A teleprinter's rear lid is held open by a folding stay at each end, and this lug joins the stay to the lid's flat underside, a 1.21 mm steel sheet. The pivot lies 8 mm below that underside; the stay's link runs against the lug's outer face, 184.7 mm from the machine's centre line, on a screw with a 4 mm shoulder and an M3 thread that seats on the same face. If someone knocks the open lid, one stay may pull or push with 69 N along its length, parallel to that face. Inward of the face the lid stays flat for 46 mm. Production takes 2,400 a year, for dry rooms.

An angle does the job: a foot against the lid and an ear that hangs down to the pivot. It is laser cut from 1.52 mm S355, bent once, tumbled, spot welded to the lid and painted with it.

The foot is 19 mm long and 16 mm wide and points inward, away from the link. Behind the bend it leaves about 16 x 16 mm of flat lap for the electrodes.

The ear's hole is 3.1 mm, so the M3 thread passes and the 4 mm shoulder seats on the face. It is plugged for painting, as 0.06 mm of paint all round would stop the thread. It starts 3.4 mm below the bend, where bending does not pull it out of round. The ear ends 6 mm below the pivot, with 6 mm corner radii.

The stay pulls parallel to the ear, its stiff direction: 69 x 8 / 65 = 8 MPa at the foot. It runs 1.7 mm beside the ear's middle, which adds up to 69 x 1.7 / 6.2 = 19 MPa. A pull away from the lid bends the foot most, about its weld in the middle of the lap, 12 mm from the link's middle: 69 x 12 / 6.2 = 134 MPa, where S355 yields at 355 MPa.

CAD program (CadQuery, mm):

```python
"""Lid lug. z = 0 is the lid's underside; x = 0 is the lug's outer face, and x points inward, to the machine's centre line."""

import cadquery as cq

LUG_T = 1.52  # 16 gauge
RIVET_HOLE = 3.1
LUG_W, LUG_FOOT = 16, 19
LID_LUG_H = 8

height = LID_LUG_H

piece = (
    cq.Workplane("XZ")
    .polyline([
        (LUG_FOOT, 0),
        (0, 0),
        (0, -height - 6),
        (LUG_T, -height - 6),
        (LUG_T, -LUG_T),
        (LUG_FOOT, -LUG_T),
    ])
    .close()
    .extrude(LUG_W / 2, both=True)
)

# the bend, one thickness inside
piece = piece.edges(cq.selectors.NearestToPointSelector((0, 0, 0))).fillet(2 * LUG_T)
piece = piece.edges(cq.selectors.NearestToPointSelector((LUG_T, 0, -LUG_T))).fillet(LUG_T)

# the rounded end and the hole for the pivot screw
piece = piece.edges("|X").edges("<Z").fillet(6)
rivet_hole = (
    cq.Workplane("YZ", origin=(0, 0, -height))
    .circle(RIVET_HOLE / 2)
    .extrude(2 * LUG_T, both=True)
)

result = piece.cut(rivet_hole)
```
